A small vane pump for corrosive liquids needs its blind end closed. The same piece supports the rotor's short stub. Positions are from the centre of the barrel's end face, with z pointing out of the pump.

- Barrel: 110 mm diameter, 1.5 mm proud of a 141 mm flange with an O-ring between 111.5 and 118 mm.
- Screws: ten M5 with 10 mm washers on a 126 mm circle, one on the x axis.
- Locating hole in the flange: 5.4 mm wide, 3 mm deep, at y = −65.
- Stub: 17.94 mm diameter, 6.7 mm long, at x = 10, turning; up to 230 N sideways.
- Two vanes stand upright at x = 6 to 14, reaching y = ±51; in that position liquid must pass them.
- The rotor runs 0.1 mm free in all, so bulging under 0.5 bar costs delivery.
- Liquid at up to 50 °C, acid or alkaline.
- Yearly need: 5,000.

Stiffness decides this piece: at 0.5 bar the sealed area pushes with 0.05 × 10,940 = 547 N, and any bulge opens the rotor's end gap. A thick plate would sink and warp in the mould, so I use a 4.5 mm PP plate with ribs.

A 27 mm hub surrounds the stub's seat, and a ring of 57 mm stands round it. Twelve spokes, 2.6 mm thick, run out from the hub. They are 11 mm high over the plate's inner face at the ring, fall toward the rim, and stop at 56.5 mm radius to leave the washers a flat seat.

The stub runs in an 18 mm bore, 7 mm deep, with 4 mm of floor behind it. That bore, the running face and the 110.04 mm recess are milled after moulding. A hollow pin fixes the cover's position. Two grooves, 2 mm deep, lead liquid past the upright vanes.

The model, in CadQuery:

```python
"""Rear cover. Ribbed against the pressure: a hub, a ring, and spokes that fall toward the screws"""

from math import cos, radians, sin, tan
import cadquery as cq

DRAFT = 0.6
SLOPE = tan(radians(DRAFT))
FLANGE_D, FLANGE_T, BARREL_D = 141, 5.4, 110
OFFSET = 10
BOLTS, BOLT_R, BOLT_HOLE = 10, 63, 5.5
COVER_T, COVER_RIM, REGISTER_D = 4.5, 1.5, BARREL_D + 0.04
KEY_R, KEY_D, KEY_H, KEY_CORE = 65, 5, 2.5, 2  # a hollow pin on the rim lets the cover go on one way only
STEP_D = 57
STEP_H = 11
REAR_SEAT_D = 18
SEAT_H = 7
LEAD_IN, LEAD_SLOPE = 0.6, tan(radians(30))  # at the mouths of the recess and the stub's seat
REAR_RIBS, REAR_RIB_T, REAR_RIB_R = 12, 2.6, 56.5
RELIEF_R, RELIEF_W, RELIEF_DEPTH, RELIEF_AT, RELIEF_ARC = 49, 5, 2, 54, 60


def turned(*points, x=0):
    """Points are (radius, z) about a vertical axis at x."""
    return cq.Workplane("XZ", origin=(x, 0, 0)).polyline(points).close().revolve(360, (0, 0, 0), (0, 1, 0))


def bolt_holes(z):
    return (
        cq.Workplane("XY", origin=(0, 0, z))
        .polarArray(BOLT_R, 0, 360, BOLTS)
        .circle(BOLT_HOLE / 2)
        .extrude(2 * FLANGE_T, taper=-DRAFT)
    )


def seat_bore(d, mouth, floor):
    """On the shaft's axis, with its lead-in."""
    return turned((0, mouth), (d / 2 + LEAD_IN * LEAD_SLOPE, mouth), (d / 2, mouth + LEAD_IN), (d / 2, floor), (0, floor), x=OFFSET)


def relief_grooves():
    def at(radius, angle):
        return radius * cos(radians(angle)), radius * sin(radians(angle))

    inner, outer = RELIEF_R - RELIEF_W / 2, RELIEF_R + RELIEF_W / 2
    start, end = RELIEF_AT - RELIEF_ARC / 2, RELIEF_AT + RELIEF_ARC / 2
    groove = (
        cq.Workplane("XY")
        .moveTo(*at(outer, start))
        .threePointArc(at(outer, RELIEF_AT), at(outer, end))
        .tangentArcPoint(at(inner, end), relative=False)
        .threePointArc(at(inner, RELIEF_AT), at(inner, start))
        .tangentArcPoint(at(outer, start), relative=False)
        .close()
        .extrude(RELIEF_DEPTH, both=True)
    )
    return groove.union(groove.mirror("XZ"))


def cover_plate(key_y):
    """z = 0 is the face that the rotor runs on. The rim's recess centres the cover on the barrel."""
    rim, recess = FLANGE_D / 2, REGISTER_D / 2
    plate = turned((0, 0), (recess, 0), (recess, LEAD_IN - COVER_RIM), (recess + LEAD_IN * LEAD_SLOPE, -COVER_RIM), (rim, -COVER_RIM),
                   (rim - (COVER_RIM + COVER_T) * SLOPE, COVER_T), (0, COVER_T))
    plate = plate.faces(">Z").edges("%CIRCLE").fillet(1.5)
    key = cq.Workplane("XY", origin=(0, key_y, -COVER_RIM))
    return (
        plate.union(key.circle(KEY_D / 2).extrude(-KEY_H))
        .cut(key.circle(KEY_CORE / 2).extrude(KEY_H, both=True))
        .cut(bolt_holes(-COVER_RIM))
        .cut(relief_grooves())
    )


def drafted(sketch, taper=1):
    """Taller than the ribs, whose tops are trimmed together."""
    return sketch.extrude(STEP_H, taper=taper)


plate, bore, r = cover_plate(-KEY_R), seat_bore(REAR_SEAT_D, 0, SEAT_H), STEP_D / 2

base = cq.Workplane("XY", origin=(OFFSET, 0, COVER_T))
ribs = drafted(base.circle(r)).cut(drafted(base.circle(r - REAR_RIB_T), taper=-1))
ribs = ribs.union(drafted(base.circle(REAR_SEAT_D / 2 + COVER_T)))
rib = drafted(base.rect(FLANGE_D, REAR_RIB_T))
for k in range(REAR_RIBS // 2):
    ribs = ribs.union(rib.rotate((OFFSET, 0, 0), (OFFSET, 0, 1), k * 360 / REAR_RIBS))
ribs = ribs.intersect(drafted(cq.Workplane("XY", origin=(0, 0, COVER_T)).circle(REAR_RIB_R)))
ribs = ribs.intersect(turned((0, 0), (0, STEP_H), (r, STEP_H), (FLANGE_D / 2, COVER_T + 3), (FLANGE_D / 2, 0), x=OFFSET))

result = plate.union(ribs).cut(bore)
```
